A drone's 2.6 kg battery lies on a flat deck under two straps. A stop at each end keeps it from sliding lengthwise.

- Battery: up to 206 mm long, centred lengthwise on the deck; its underside is 4 mm above the deck, its end face is 65 mm high and spans the deck's centre line.
- Deck: a disc of 114 mm radius. On the centre line, 108 mm from the middle at each end, it has a hole over a fixed M3 nut.
- Load: 5 g lengthwise, 128 N, with no help counted from the straps.
- The battery is lowered in from above, by hand, several times a day.
- 100 a year.

Only 11 mm of deck lies between the longest battery and the edge, and the nut sits in the middle of it. So the stop is a small block, 9.5 mm deep, 20 wide and 16 high, with its screw sunk inside it.

Its face stands 103.5 mm from the deck's middle, which leaves 0.5 mm at each end of a 206 mm pack. A 0.8 mm chamfer on the top edge leads the battery in. Below it, 11.2 mm of height bears on the pack: 128 N / (20 x 11.2) = 0.6 MPa.

The push tries to tip the block over its outer edge, 5 mm behind the screw: 128 x 9.6 / 5 = about 250 N in the screw, which M3 takes easily. The head rests on a 4 mm floor in a 6.4 mm counterbore, where no battery can catch it. But the wall between counterbore and battery is only 1.3 mm thick, so a 1.5 mm chamfer would break 0.2 mm into the counterbore and leave a sharp notch where the pack slides in. The 0.8 mm chamfer leaves a rim of 0.5 mm.

PA12 is tough and won't cut the pack's wrapping. Powder printing makes a hundred a year without a mould.

The part in CadQuery (millimetres):

```python
"""Battery stop."""

import cadquery as cq

CLEAR = {2.2: 2.4, 2.5: 2.9, 3: 3.4, 4: 4.5}  # clearance holes by screw size
HEAD_ROOM_M3 = 6.4
DECK_SCREW_R = 108
BATTERY_STOP, BATTERY_STOP_X, BATTERY_STOP_FLOOR = (9.5, 20, 16), 103.5, 4  # room for a pack up to 206 long

stop = (
    cq.Workplane("XY", origin=(BATTERY_STOP_X, 0, 0))
    .box(*BATTERY_STOP, centered=(False, True, False))
    .faces(">Z").edges("<X").chamfer(0.8)  # leaves a rim of 0.5 beside the counterbore
    .edges("|Z and >X").fillet(2)
    .faces(">Z").workplane(origin=(DECK_SCREW_R, 0, BATTERY_STOP[2]))
    .cboreHole(CLEAR[3], HEAD_ROOM_M3, BATTERY_STOP[2] - BATTERY_STOP_FLOOR)
)

result = stop
```
